The fastest geared stage of a racing servo needs a small pinion that spins freely on a fixed pin and carries a thin wheel. Heights are from the lower thrust face.

- Pin: 1.995 mm, hardened.
- Upper thrust face at z = 3.0 when the gear above is lifted, 2.8 when it rests.
- The wheel on the pinion is aluminium, 50 teeth, 0.9 mm thick, from z = 0. It brings in the torque, and its hole can be cut to suit.
- Driven wheel: 49 teeth, module 0.3, shift -0.45, centres 9.0, z = 1.3 to 2.6. Ratio 49:11.
- 0.059 N·m at stall for seconds; up to 5,600 rpm.
- Play on the pin matters little: a further 44:1 reduction follows.
- Greased. 10,000 pieces a year.

Eleven teeth of module 0.3 on a 2 mm pin leave little metal: 0.38 mm between the tooth roots and the bore. The teeth take 0.059 / 0.00165 = 36 N, so the pinion is 16MnCr5 with a case thin enough to leave a tough core.

It is turned, reamed and hobbed in one length of 2.8 mm. A shift of +0.45 thickens the teeth at the root, and the tips are turned to 4.1 mm.

Over the first 0.9 mm the same teeth are turned down to 3.6 mm. This stub is pressed into a matching toothed hole in the wheel, so teeth carry the torque, and the step above it sets the wheel's height.

The bore is 2.05 mm. A hole this small can't well be ground after hardening, so it has 0.055 mm on the pin to allow for movement in the quench. The reduction that follows makes this play harmless.

CAD program (FreeCAD, mm):

```python
"""First pinion."""

import math
import FreeCAD as App
import Part
from FreeCAD import Vector

PRESSURE_ANGLE, BACKLASH = 20, 0.01  # the pinions' teeth are this much thin
FIRST_PINION = (0.3, 11, 0.45, 4.1)
FIRST_STUB_D = 3.6
GEAR_CHAMFER = 0.15
FIRST_WHEEL_T = 0.9
FIRST_PINION_L = 2.8
BORE_CHAMFER = 0.1
FIRST_BORE = 2.05


def polar(r, angle):
    return Vector(r * math.cos(angle), r * math.sin(angle), 0)


def gear_outline(gear, thin=BACKLASH):
    """Involute teeth, the first on +x."""
    module, teeth, shift, tip_d = gear
    angle, pitch_r = math.radians(PRESSURE_ANGLE), module * teeth / 2
    base_r, tip_r = pitch_r * math.cos(angle), tip_d / 2
    root_r = pitch_r - module * (1.25 - shift)
    foot_r, step = max(base_r, root_r), math.tau / teeth

    def half(r):
        roll = math.acos(min(1, base_r / r))
        return (module * (math.pi / 2 + 2 * shift * math.tan(angle)) - thin) / (2 * pitch_r) + math.tan(angle) - angle - math.tan(roll) + roll

    mid_r = (2 * foot_r + tip_r) / 3 + (tip_r - foot_r) / 10
    foot, mid, tip = half(foot_r), half(mid_r), half(tip_r)
    edges = []
    for k in range(teeth):
        a = k * step
        edges += [
            Part.LineSegment(polar(root_r, a - foot), polar(foot_r, a - foot)).toShape(),
            Part.Arc(polar(foot_r, a - foot), polar(mid_r, a - mid), polar(tip_r, a - tip)).toShape(),
            Part.Arc(polar(tip_r, a - tip), polar(tip_r, a), polar(tip_r, a + tip)).toShape(),
            Part.Arc(polar(tip_r, a + tip), polar(mid_r, a + mid), polar(foot_r, a + foot)).toShape(),
            Part.LineSegment(polar(foot_r, a + foot), polar(root_r, a + foot)).toShape(),
            Part.Arc(polar(root_r, a + foot), polar(root_r, a + step / 2), polar(root_r, a + step - foot)).toShape(),
        ]
    return Part.Face(Part.Wire(edges))


gear = FIRST_PINION
length = FIRST_PINION_L
bore_r = FIRST_BORE / 2
stub_r = FIRST_STUB_D / 2
stub_l = FIRST_WHEEL_T

c, tip_r = GEAR_CHAMFER, gear[3] / 2 + 0.01
profile = [
    (bore_r + BORE_CHAMFER, 0),
    (stub_r - c, 0),
    (stub_r, c),
    (stub_r, stub_l),
    (tip_r, stub_l),
    (tip_r, length - c),
    (tip_r - c, length),
    (bore_r + BORE_CHAMFER, length),
    (bore_r, length - BORE_CHAMFER),
    (bore_r, BORE_CHAMFER),
]
points = [Vector(x, 0, z) for x, z in profile]
blank = Part.Face(Part.makePolygon(points + points[:1])).revolve(Vector(0, 0, 0), Vector(0, 0, 1), 360)
# the seam of the turned blank lies in a tooth gap
blank.rotate(Vector(0, 0, 0), Vector(0, 0, 1), 180 / gear[1])

result = blank.common(gear_outline(gear).extrude(Vector(0, 0, length)))
Part.show(result)
```
